- Carries 6 A from a circuit board to the foot of a contact spring in a relay.
- Datum: the centre of its board hole. x runs along the relay, y up from the board, z inward to the relay's middle.
- Board 1.6 mm thick, hole 1.4 mm; at least 1 mm must show below.
- The spring's foot, 2.8 mm wide and 0.2 thick, lies flat against the terminal's coil side at x 7.16, from y 5.4 to 7.2, centred on z 2.03. It must never work loose.
- The next terminal's pin stands in the same row at x 5.08. Its metal reaches y 2.8 there and climbs further along x. Keep 0.7 mm clear.
- The base's floor is at y 7. The terminal is pushed into the base sideways, along z.
- Epoxy surrounds it from y 0.5 to 1.4.
- 1,000,000 a year.

The spring stands 7.1 mm along from its hole, so the terminal is a cranked strip of 0.5 mm brass C260: a good conductor that bends and stakes well. It is stamped, and tin plated for soldering.

From a knee at y 2.75 the strip climbs at 12 degrees to the upright. A level run from that knee would hit the next terminal. The slope passes over it with 0.8 mm to spare.

The pin is 0.9 x 0.5 mm, or 0.45 mm², and carries 13 A/mm². It is pointed and shows 1.9 mm below the board.

At the top the strip widens inward into a tab 3.9 mm wide, which backs the spring's foot across its whole width. Two pegs, 0.75 mm across, are half-sheared out of the tab and spread over the spring to 1.25 mm heads. Two of them stop it turning, and no rivets need buying.

A small barb under the tab bites into the base.

CAD program (FreeCAD, mm):

```python
"""Near long terminal. Here z runs outward, opposite to the brief's: the relay's middle is at z -5.08."""

from math import radians, tan
import FreeCAD as App
import Part
from FreeCAD import Vector

barb = 0.2
barb_l = 0.6
length = 40
row_z = 10.16 / 2
pin_gaps = (13.97, 5.08, 11.43, 5.08)
pin_x = [(length - sum(pin_gaps)) / 2 + sum(pin_gaps[:i]) for i in range(len(pin_gaps) + 1)]
pin_t, pin_w, pin_length, pin_point = 0.5, 0.9, 3.5, 0.7
neck_y = (0.6, 1.3)  # the pins step inward inside the seal
floor_y = 7
leaf_t = 0.2
lane_z = 3.05
stake_play = 0.05  # in each hole that takes a plated rivet, peg or tenon
crank_slope, crank_r, crank_z, tab_y, tab_z, first_upright = 12, 0.4, (4.4, 5.4), 5.2, 1.5, 23.6
pin, upright, knee = pin_x[1], first_upright, 2.75
peg_d, peg_h, peg_y, peg_pitch, peg_head, peg_dent = 0.75, 0.3, 6.15, 1.55, 1.25, (0.62, 0.3)


def prism(points, direction):
    return Part.Face(Part.makePolygon(points + points[:1])).extrude(direction)


# The edge view of the strip, pin_t thick, whose corners have the inner radius crank_r
run = upright - pin
top = knee + run * tan(radians(crank_slope))
half_t = pin_t / 2
miter = half_t * tan(radians(45 - crank_slope / 2))
corners = [
    ((-half_t, knee + miter), crank_r + pin_t),
    ((run - half_t, top + miter), crank_r),
    ((run + half_t, top - miter), crank_r + pin_t),
    ((half_t, knee - miter), crank_r),
]
strip_outline = [
    (-half_t, -pin_length), corners[0][0], corners[1][0], (run - half_t, floor_y),
    (run + half_t, floor_y), corners[2][0], corners[3][0], (half_t, -pin_length),
]
strip = prism([Vector(x, y, -row_z) for x, y in strip_outline], Vector(0, 0, 2 * row_z))
for (x, y), r in corners:
    corner = Vector(x, y, 0)
    edge = min(strip.Edges, key=lambda e: e.CenterOfMass.distanceToPoint(corner))
    strip = strip.makeFillet(r, [edge])

# A pointed pin as (y, z) about its own middle; it steps to inner and outer, and goes on with the points above
inner, outer, tab = (z - row_z for z in (*crank_z, tab_z))
edge, tip, point = pin_w / 2, -pin_length, pin_point - pin_length
terminal_outline = [
    (neck_y[1], inner), (neck_y[0], -edge), (point, -edge), (tip, -edge / 3), (tip, edge / 3),
    (point, edge), (neck_y[0], edge), (neck_y[1], outer),
    (floor_y, outer), (floor_y, tab), (tab_y, tab),
    (tab_y, tab + barb_l), (tab_y - barb, tab + 2 * barb_l), (tab_y, tab + 2 * barb_l), (tab_y, inner),
]
terminal = strip.common(
    prism([Vector(-length, y, z) for y, z in terminal_outline], Vector(2 * length, 0, 0))
)

# Two half-sheared pegs are staked over the leaf.
back = run + pin_t / 2
peg_end = back - pin_t - peg_h
peg_places = [(peg_y, lane_z - row_z + z) for z in (-peg_pitch / 2, peg_pitch / 2)]


def peg_discs(x, diameter, depth):
    return [Part.makeCylinder(diameter / 2, depth, Vector(x, y, z), Vector(1, 0, 0)) for y, z in peg_places]


terminal = terminal.cut(peg_discs(back - peg_h, peg_d, peg_h))
# a centre punch spreads each peg
terminal = terminal.multiFuse(
    peg_discs(peg_end, peg_d + stake_play, peg_h) + peg_discs(peg_end, peg_head, peg_h - leaf_t)
).removeSplitter()
result = terminal.cut(peg_discs(peg_end, peg_dent[0], peg_dent[1]))
Part.show(result)
```
